Each eye of a rover's distance sensor should glow round its rim. On the circuit board stands a transducer, 10 mm in diameter and 10 mm high, with four lamps round it. The lamps lie outside a radius of 6.5 mm and need 1.2 mm of height. Over this fits a barrel with a bore of 18.5 mm at the board, narrowing to 18.1 mm. Its end wall is 1.5 mm thick, with a 17.3 mm opening, and its outer face is 13.2 mm above the board. The part must bring the lamps' light to that face, leave the transducer free, and stay in place without glue when the head is closed. Only fingers touch it. The yearly need is 40,000.

The ring is a light guide, so it is moulded in polycarbonate, which passes light and withstands prodding fingers. It runs the full 13.2 mm from the board to the barrel's face. Its bore, 10.6 mm at the board, clears the transducer by 0.3 mm all round.

A narrow skirt, 12.4 mm across and 0.9 mm thick, stands on the board. Above it the ring steps out to 18.2 mm, and the lamps shine up into that step from the 1.2 mm beneath. The skirt grows to 12.5 mm at the step, and the ring can shift 0.1 mm sideways in the barrel; even then the skirt stays 0.15 mm off the lamps. A skirt 13 mm across at the board and 13.1 mm at the step could reach 0.15 mm into their place.

Near the top the ring steps in to 17 mm to enter the opening. The shoulder is 0.3 mm wider in radius than the opening, so the barrel traps the ring, with 0.25 mm of end play. The mould parts at the lower step. The gate sits on a flat of the hidden wide part, where its stub stays clear of the barrel.

CAD program (CadQuery, mm):

```python
"""Light ring. From the board's face: its skirt stands on the board, the lamps shine up into its step."""

import math
import cadquery as cq

head_t = 9
head_seam = 5.3
head_wall = 1.5
head_board_t = 1
barrel_l = 10.5
ring_d, ring_bore = 17, 11
ring_step = 1.2  # room for the lamps
ring_flange_r = ring_d / 2 + 0.6
ring_flat = ring_flange_r - 0.45  # on the flange: it lies 0.5 inside the barrel's bore, which leaves room for the gate's stub


def tan(a):
    return math.tan(math.radians(a))


head_board_z = head_seam + head_board_t
barrel_top = head_t + barrel_l

top = barrel_top - head_board_z
shoulder = top - head_wall - 0.25

ring = (
    cq.Workplane("XZ")
    .polyline(
        [
            (ring_bore / 2 - 0.2, 0),
            (6.2, 0),
            (6.25, ring_step),
            (ring_flange_r, ring_step),
            (ring_flange_r - 0.15, shoulder),
            (ring_d / 2, shoulder),
            (ring_d / 2 - 0.05, top),
            (ring_bore / 2, top),
        ]
    )
    .close()
    .revolve(360, (0, 0), (0, 1))
)

# the drafted flat on the flange
flat_h = shoulder - ring_step
more = flat_h * tan(0.5)
flat = (
    cq.Workplane("XY", origin=(ring_flat + 1, 0, ring_step))
    .rect(2, ring_d)
    .workplane(offset=flat_h)
    .rect(2 + 2 * more, ring_d + 2 * more)
    .loft(ruled=True)
)

result = ring.cut(flat)
```
